- Joins the air parts of one joint drive: supply, fill valve, muscle, pressure sensor, relief valve, vent valve and silencer.
- Datum: midway between two M4 mounting screws, at z = ±62 mm, that come from the mounting face.
- A valve sits over each mounting screw on the opposite face. Its ports are at x = −6.3 and +8.7 mm, and its M3 screws at x = 0, 6.5 mm above and below.
- Sensor and muscle hose: G1/8 threads, 6 mm long. Supply and silencer: M5, 4 mm long. All point up or down, along the limb.
- Relief valve: M5, thread 3.5 mm long, always open to the muscle.
- Room: a bracket's edge at x = −12.3 mm.
- Air at 0.39 MPa, 0.42 MPa at most; it is worn, so keep it light.
- 20 a year.

Muscle, sensor and relief valve must always share the same air, so one gallery runs the whole length under the valve ports at x = +8.7 mm. Drilled 8.8 mm from both ends, it is also the core hole for the two G1/8 threads and needs no plugs. At x = −6.3 mm a short 4.2 mm bore at each end leads supply or silencer to its own valve.

The block is 6061, milled to 28 × 14 × 152 mm. The G1/8 thread sets the 14 mm and leaves 2.1 mm of wall, plenty at 0.42 MPa. The mounting and valve screws share the land between the two lines of bores, with over 2 mm to either side. Their threads go right through. The relief valve enters the long edge at mid-length, where 3.6 mm of metal holds its thread.

CAD program (build123d, mm):

```python
"""Manifold. One gallery joins muscle, sensor, relief valve and both solenoid valves; a short bore at each end takes the supply or the silencer to its valve.
The brief's datum, midway between the mounting screws, lies at x = -18.7 here; the mounting face is y = 0."""

from build123d import *

CORE = {2: 1.6, 3: 2.5, 4: 3.3, 5: 4.2, 6: 5, 8: 6.8}
G18 = 9.73
G18_CORE = 8.8
BRACKET_Z = 62
MANIFOLD_X, MANIFOLD_T, MANIFOLD_HALF = (-30, -2), 14, 76
SIDE_LINE, LAND_LINE, GALLERY_LINE, VALVE_PORT, VALVE_SCREW = -25, -18.7, -10, 3, 6.5
HIGH = (Align.CENTER, Align.CENTER, Align.MAX)
X, Y, Z = Vector(1, 0, 0), Vector(0, 1, 0), Vector(0, 0, 1)


def mouths(points, out):
    """Hole mouths at the points, on a face that looks along out."""
    return Locations(*[Plane(Vector(*p), z_dir=out) for p in points])


def drilled(d, depth, point=False):
    Cylinder(d / 2, depth, align=HIGH, mode=Mode.SUBTRACT)
    if point:
        with Locations((0, 0, -depth)):
            Cone(0, d / 2, 0.3 * d, align=HIGH, mode=Mode.SUBTRACT)


VALVE_SEATS = (-BRACKET_Z, BRACKET_Z)
VALVE_PORTS = [(x, MANIFOLD_T, z) for x in (SIDE_LINE, GALLERY_LINE) for z in VALVE_SEATS]
VALVE_TAPS = [(LAND_LINE, MANIFOLD_T, z + s * VALVE_SCREW) for z in VALVE_SEATS for s in (-1, 1)]
MANIFOLD_TAPS = [(LAND_LINE, MANIFOLD_T, z) for z in VALVE_SEATS]
SIDE_DEPTH, PORT_DEPTH = MANIFOLD_HALF - BRACKET_Z + 3, 7
RELIEF_PORT = (MANIFOLD_X[1], MANIFOLD_T / 2, 0)

with BuildPart() as manifold:
    with Locations((MANIFOLD_X[0], 0, 0)):
        Box(MANIFOLD_X[1] - MANIFOLD_X[0], MANIFOLD_T, 2 * MANIFOLD_HALF, align=(Align.MIN, Align.MIN, Align.CENTER))
    for end in (-1, 1):
        with mouths([(GALLERY_LINE, MANIFOLD_T / 2, end * MANIFOLD_HALF)], end * Z):
            drilled(G18_CORE, MANIFOLD_HALF)
            drilled(G18, PORT_DEPTH)
        with mouths([(SIDE_LINE, MANIFOLD_T / 2, end * MANIFOLD_HALF)], end * Z):
            drilled(CORE[5], SIDE_DEPTH, point=True)
            drilled(5, PORT_DEPTH)
    with mouths([RELIEF_PORT], X):
        drilled(5, MANIFOLD_X[1] - GALLERY_LINE)
    with mouths(VALVE_PORTS, Y):
        drilled(VALVE_PORT, MANIFOLD_T / 2)
    with mouths(VALVE_TAPS, Y):
        drilled(3, MANIFOLD_T)
    with mouths(MANIFOLD_TAPS, Y):
        drilled(4, MANIFOLD_T)

result = manifold.part
```
